Inside a microscope, each image-turning prism lies with its large face in a shallow pocket. This part presses on the ridge opposite, so that the glass stays seated.

- Prism: up to 9 g. Its ridge is a flat 1.6 mm wide and 13.5 or 15.5 mm long.
- Contact: at the middle of the ridge only, away from the glass's brittle end edges.
- Post: 4.6 mm across its top, in line with the ridge, 10.5 mm from the ridge's middle and 0.86 mm higher than the ridge. It takes an M2 screw with a 4 mm head.
- Room: 3.7 mm above the post's top.
- Force: at least 0.9 N, ten times the prism's weight, for when the microscope is set down hard.
- It must not rust or shed flakes near the optics.
- One design for both prism sizes, 40,000 a year.

A flat spring does this job in one piece. At 40,000 a year it is blanked from strip and bent in the same run. Hard stainless 301 is springy as rolled and needs no plating that could flake onto the glass.

The strap is 0.3 mm thick, 5 mm wide and 13.3 mm long. It lies flat for 3.5 mm from the screw, then falls by 10°. Over the remaining 7 mm that is 7 x tan 10° = 1.23 mm when the strap is free, more than the 0.86 mm step from post to ridge. The strap therefore passes clear above the prism's end edge and touches only with its tip, at the ridge's middle.

Between screw head and tip 8.5 mm are free to bend, which gives about 10 N per millimetre. Each 0.1 mm of bending supplies 1 N and adds about 120 MPa of stress.

The angle must therefore be steeper than the step alone asks. At 7° the fall equals the step, so the tip would only touch the ridge and press with no force, where 0.9 N is needed. At 10° the ridge holds the tip 1.23 - 0.86 = 0.37 mm higher than it falls when free. That gives nearly 4 N at about 450 MPa, roughly half of what this steel bears, and leaves a reserve for small errors in bend, post and glass.

The hole is 2.4 mm, and the corners are rounded to 1 mm.

CAD program (build123d, mm):

```python
"""Prism strap."""

from math import radians, tan
from build123d import *

CLEAR = {2: 2.4, 2.5: 2.9, 3: 3.4, 4: 4.5}
STRAP_T, STRAP_W, STRAP_TAIL, STRAP_KNEE, STRAP_REACH, STRAP_ANGLE, STRAP_R = 0.3, 5, 2.8, 3.5, 10.5, 10, 2  # the angle when free; on the ridge the tip is held 0.37 higher


def slope(angle):
    return tan(radians(angle))


def strap_plan(reach):
    with BuildSketch() as plan:
        with Locations((-STRAP_TAIL, 0)):
            RectangleRounded(STRAP_TAIL + reach, STRAP_W, 1, align=(Align.MIN, Align.CENTER))
        Circle(CLEAR[2] / 2, mode=Mode.SUBTRACT)
    return plan.sketch


middle, far = STRAP_T / 2, STRAP_REACH + 1
with BuildPart() as strap:
    with BuildSketch(Plane.XZ):
        with BuildLine():
            FilletPolyline((-STRAP_TAIL, middle), (STRAP_KNEE, middle), (far, middle - (far - STRAP_KNEE) * slope(STRAP_ANGLE)), radius=STRAP_R + middle)
            offset(amount=middle)
        make_face()
    extrude(amount=STRAP_W, both=True)
    extrude(strap_plan(STRAP_REACH), 2, both=True, mode=Mode.INTERSECT)

result = strap.part
```
